Inside a telescopic column, this part closes the foot of the top tube and takes the lifting force from a turning screw. Datum: the tube's axis, x and y square to its faces.

- Tube: 120.5 mm square inside, corner radius 5.5 mm. M6 screws come through each face at ±39.5 mm, all on one level.
- Lifting nut at (30, −29): body 28 mm in diameter, rising 32 mm from its flange. The 48 mm flange pushes up from below and has four M5 threads on a 38 mm circle. M5 × 35 screws come from above.
- A second screw at (30, 29) stays behind as the tube rises. Its nut and collar, 28 mm in diameter, must pass.
- A motor 60 mm square, its corners rounded to 9 mm, centred at (−26.5, 0), must pass too. It can shift 1 mm either way along x.
- Lifting force: 1,500 N rated, 2,250 N peak.
- Make 100 a year.

This is a plug with a lot cut out of it, so it is milled from 6061-T6 plate. At 100 a year no tool would pay.

The outline is 120.3 mm square, 0.2 mm under the tube. A thickness of 24 mm gives the eight tapped M6 edge holes metal above and below. It also leaves 11 mm of each M5 × 35 screw in the nut's flange. At peak force the edge screws carry 2,250 / 8 = 280 N each in shear on average. The nut pushes off centre, so the nearest ones carry about 280 + 2,250 × (30 × 60 + 29 × 39.5) / 20,700 = 600 N. Here 20,700 mm² is the sum of the eight screws' squared distances from the axis, along x or along y. That is 30 MPa on an M6 thread's 20.1 mm², which is little for a steel screw.

The lifting nut fits a 28 mm bore with its flange underneath, so the force presses on the plate and does not pull on the screws. The other screw's nut and collar pass through a 30 mm hole, 1 mm clear all round.

The motor's outer face comes within 3 mm of the plate's edge. A closed window would leave a sliver there, so the notch is open on that side. It is 62 mm wide and ends at x = 5.5, which leaves 1 mm beside the motor even when it is shifted.

The model, in OpenSCAD:

```openscad
// Column nut plate. Floor of the top stage; the motor stands in its notch.
//
// The tube's axis is x = y = 0. z is the height above the floor with the column down, so the plate lies from 162 to 186.

$fn = 96;
eps = 0.01;

TUBE_SIDES = [163, 146, 129];
TUBE_CORNERS = [16, 12, 9];
PLUG_T = 24;
PLUG_PLAY = 0.2;
PLUG_SCREW_IN = 25;
SEAT_WALL = 4.25;  // the extrusions are milled out to this wall where the plugs sit
NUT_PLATE_Z = 162;
SCREW_AT = [30, 29];
LIFT_MOTOR_X = -26.5;
STOP_COLLAR_D = 28;
BELT_TAKE_UP = 1;
LIFT_MOTOR_SIDE = 60;
LIFT_NUT_D = 28;
LIFT_NUT_PCD = 38;
CLEARANCE_M5 = 5.5;

// Places on a circle.
module bolt_circle(pcd, count) {
    for (k = [0 : count - 1])
        rotate([0, 0, 360 * k / count]) translate([pcd / 2, 0, 0]) children();
}

// A hole that starts at z = 0 and runs down.
module hole(d, deep) {
    translate([0, 0, -deep]) cylinder(d = d, h = deep + eps);
}

module rounded(long, wide, r) {
    offset(r = r) square([long - 2 * r, wide - 2 * r], center = true);
}

// Two places on each face of a column tube, or of the plug inside it.
module tube_screws(stage, z, out = 0) {
    half = TUBE_SIDES[stage] / 2;
    for (a = [0 : 90 : 270], side = [-1, 1])
        rotate([0, 0, a])
            translate([half + out, side * (half - PLUG_SCREW_IN), z])
                rotate([0, 90, 0]) children();
}

module plug_outline(stage) {
    side = TUBE_SIDES[stage] - 2 * SEAT_WALL - PLUG_PLAY;
    rounded(side, side, TUBE_CORNERS[stage] - SEAT_WALL + 1);
}

// A block that fits a tube, tapped for its screws.
module plug(stage, z, high) {
    difference() {
        translate([0, 0, z]) linear_extrude(high) plug_outline(stage);
        tube_screws(stage, z + high / 2, -SEAT_WALL - PLUG_PLAY / 2) hole(6, 15);
    }
}

module motor_notch() {
    translate([LIFT_MOTOR_X - LIFT_MOTOR_SIDE / 4, 0])
        rounded(1.5 * LIFT_MOTOR_SIDE + 2 + 2 * BELT_TAKE_UP, LIFT_MOTOR_SIDE + 2, 7);
}

top = NUT_PLATE_Z + PLUG_T;
x = SCREW_AT[0];
y = SCREW_AT[1];
through = PLUG_T + eps;

difference() {
    plug(2, NUT_PLATE_Z, PLUG_T);
    translate([0, 0, NUT_PLATE_Z - eps]) linear_extrude(PLUG_T + 2 * eps) motor_notch();
    translate([x, -y, top]) {
        hole(LIFT_NUT_D, through);
        bolt_circle(LIFT_NUT_PCD, 4) hole(CLEARANCE_M5, through);
    }
    translate([x, y, top]) hole(STOP_COLLAR_D + 2, through);  // passes the lower screw's nut and collar
}
```
